Blue lamps on a circuit board show that a joint of a walking robot is live, and this part lets their light out through the joint's printed cap. The cap has a round seat, 44.3 mm in diameter and 1.2 mm deep, over a 40 mm opening, and the board lies 3.7 mm below the seat. Therapists should see the light from the side as well as from straight on, and the surface is wiped and sometimes bumped against door frames. We use 200 a year.

I turn it from clear blue acrylic rod, part it off, polish the dome and sand the back matt. At 200 a year that avoids a mould, and the tinted rod needs no paint.

A 44 mm disc drops into the seat with 0.15 mm all round, and 2 mm of its rim rests on the ledge, enough for a ring of glue. The rim is 1.6 mm thick, so it stands 0.4 mm above the cap and glue can be wiped off the edge.

The outside is a shallow dome that rises 3.5 mm, on a radius of about 71 mm. It stands proud of the cap, where it can be seen from the side, and leaves only that low edge to catch on a door frame. With a polished back it would be a converging lens and draw the light in toward its axis, so the matt back scatters the light first. The back stays flat, which is quick to face and sand and keeps clear of the board.

The model, in FreeCAD:

```python
"""Lens."""

import FreeCAD as App
import Part
from FreeCAD import Vector

LENS_D = 44
LENS_RIM = 1.6
LENS_RISE = 3.5
LENS_CURVE = ((LENS_D / 2) ** 2 + LENS_RISE**2) / (2 * LENS_RISE)

# the cylinder stands above the crown, so the sphere alone shapes the top
blank = Part.makeCylinder(LENS_D / 2, LENS_RIM + 2 * LENS_RISE)
dome = Part.makeSphere(LENS_CURVE, Vector(0, 0, LENS_RIM + LENS_RISE - LENS_CURVE))
lens = blank.common(dome)

result = lens
Part.show(result)
```
